- A bought nylon bumper roller has to keep turning freely after its bolt is done up tight. This part sits between the two.
- Roller: bore 12.1 mm, 36 mm long.
- Bolt: M6, with an 18 mm washer under its head; it clamps with up to 6 kN against a flat seat.
- Load: the machine can push a roller against a wall with 480 N.
- Motion: slow turning, now and then.
- Wet floors, detergent and grit; no greasing.
- Three per machine, at two corners and the nose: 3,000 a year.

The bolt's clamping force must go past the roller, so the sleeve is longer than it: 37 mm against 36. That leaves the roller 1 mm of end play however tight the bolt is.

Outside it measures 11.9 mm, which gives 0.2 mm of clearance in the bore. Nylon swells a little in water, and grit needs a way out. The 6.4 mm bore clears the M6 bolt. At the chamfered ends the ring between them still has 68 mm², so 6 kN presses it with 88 MPa, well under the yield of stainless 304.

Against a wall, 480 N over 11.9 × 36 mm is 1.1 MPa on the nylon, which can run dry. Stainless doesn't rust into the bore. The sleeve is turned and drilled from bar, with 0.3 mm chamfers at both ends so that the roller slips on.

CAD program (OpenSCAD, mm):

```openscad
// Roller sleeve.

$fn = 96;

guard_h = 36;

// A section (radius, z) revolved about z.
module roller_sleeve() {
    rotate_extrude()
        polygon([
            [3.2, 0],
            [5.65, 0],
            [5.95, 0.3],
            [5.95, guard_h + 0.7],
            [5.65, guard_h + 1],
            [3.2, guard_h + 1]
        ]);
}

roller_sleeve();
```
